- Walls in the space between a slewing turret's base plate and the sheet cover above it, so that sprayed concrete can't set round the bolts inside.
- Datum: the slew axis, x forward.
- Base plate edge: a 490 mm radius round the back, then straight tangents to two nose corners at x 720, y ±330.
- The cover has the same outline and lies 100 mm above the base. It is cut away for the turret's sides, over y ±263 from the back edge to x 306. Its front edge is folded down and shuts the nose.
- Inside: bolt heads out to 412 mm radius, and 30 mm posts at (-70, ±445) and (620, ±230).
- Splash, pressure washing and the odd boot; no other load.
- 60 a year.

This is a fence, not a structure, so it is one strip of S235, 4 mm thick and 100 mm high, which fills the gap exactly.

It follows the base's outline 4 mm in from the edge round the curve, widening to 6 mm at the nose. That ledge takes the weld and lets the cover overhang, so water drips off outside, except at the cut-out in the back. The strip is rolled to a 484 mm mean radius over about 208°, then runs straight for 613 mm on each side toward the nose. The straights leave the curve as tangents, so no sharp fold is needed anywhere.

Laid flat it is about 2.98 m long and weighs 9.4 kg, so one person can place it. A single strip has no joint round the back, where splash would find a way in.

The ends stop short of the nose and leave the front open for the cover's folded edge. Inside, the rear posts clear the wall by 16 mm.

The wall stops only what comes from the side. Under the cover's cut-out, six bolt heads lie open from above, and concrete can still set round them: four M20 at the back, and the concrete swivel's two M10 at (0, ±180). So the turret's designer is asked for a push-on plastic cap, packed with grease, on each of the six before the truck sprays: four for heads 30 mm across flats and 12.5 mm high, and two for heads 16 mm across flats and 6.4 mm high. They pull off when a bolt needs a spanner. The wall stands 70 mm clear of the nearest head, which leaves room for them. The caps belong to the turret's bolts, so the model below has only the wall.

The model, in CadQuery:

```python
"""Skirt."""

import math
import cadquery as cq

BASE_R = 490
BASE_NOSE = (720, 330)
STANDOFF = 100

r, (x, y) = BASE_R - 4, BASE_NOSE
flare = math.acos(r / math.hypot(x - 9, y - 4)) + math.atan2(y - 4, x - 9)
c, s = math.cos(flare), math.sin(flare)

skirt = (
    cq.Workplane("XY")
    .moveTo(x - 9, y - 4)
    .lineTo(r * c, r * s)
    .threePointArc((-r, 0), (r * c, -r * s))
    .lineTo(x - 9, -(y - 4))
    .lineTo(x - 9 - 4 * c, -(y - 4 - 4 * s))
    .lineTo((r - 4) * c, -(r - 4) * s)
    .threePointArc((-(r - 4), 0), ((r - 4) * c, (r - 4) * s))
    .lineTo(x - 9 - 4 * c, y - 4 - 4 * s)
    .close()
    .extrude(STANDOFF)
)

result = skirt
```
